- The pivot on which a folding rotor blade swings, between two aluminium holder plates.
- Datum: inner face of the lower plate, on the pivot's axis.
- Each plate has a round seat for the pivot, 14.0 mm across and 2 mm deep, and an M8 bolt passes through the upper plate and screws into the lower one.
- Between the plates lie the blade's eye, 15 mm thick with a 14.2 mm bore, two plastic washers of 1 mm, and a wave spring that must work at a height of 1 mm.
- The bolt is tightened hard, yet the blade must still turn by hand.
- The blade pulls outward with 7.2 kN at top speed. The bolt should not carry this.
- Rain and farm chemicals.
- Eight per aircraft, 16,000 a year.

The bush has two jobs: it is the spacer that the bolt clamps, and the pin that takes the blade's pull. The stack between the plates adds up to 15 + 2 + 1 = 18 mm. With 2 mm let into each seat, the length is 22 mm. The clamping force then runs through the bush, and only the spring presses on the blade.

It is turned from 303 stainless, which resists the spray, and faced to length at the second end. The outside is 13.96 mm, an easy fit in the seats. The 8.4 mm bore clears the bolt, so the pull goes to the plates.

The seat away from the spring takes the larger share, 3.8 kN on about 1.7 mm of depth, or 160 MPa. Bending gives about 95 MPa in the bush. Chamfers of 0.3 mm guide it in without eating much of that short seat.

The model, in CadQuery:

```python
"""Blade bush. z = 0 is its lower end, on the floor of the lower plate's seat, 2 mm below that plate's inner face."""

import cadquery as cq

BLADE_ROOT_T = 15
BLADE_BUSH_D = 14
BLADE_WASHER_T = 1
WAVE_GAP = 1
BUSH_SEAT = 2
BUSH_PLAY = 0.04

HOLDER_GAP = BLADE_ROOT_T + 2 * BLADE_WASHER_T + WAVE_GAP  # the bolt clamps the bush; a wave spring sets the friction

r, bore, length = (BLADE_BUSH_D - BUSH_PLAY) / 2, 4.2, HOLDER_GAP + 2 * BUSH_SEAT

bush = (
    cq.Workplane("XY")
    .circle(r)
    .extrude(length)
    .faces("<Z or >Z")
    .edges()
    .chamfer(0.3)
    .cut(cq.Workplane("XY").circle(bore).extrude(length))
)

result = bush
```
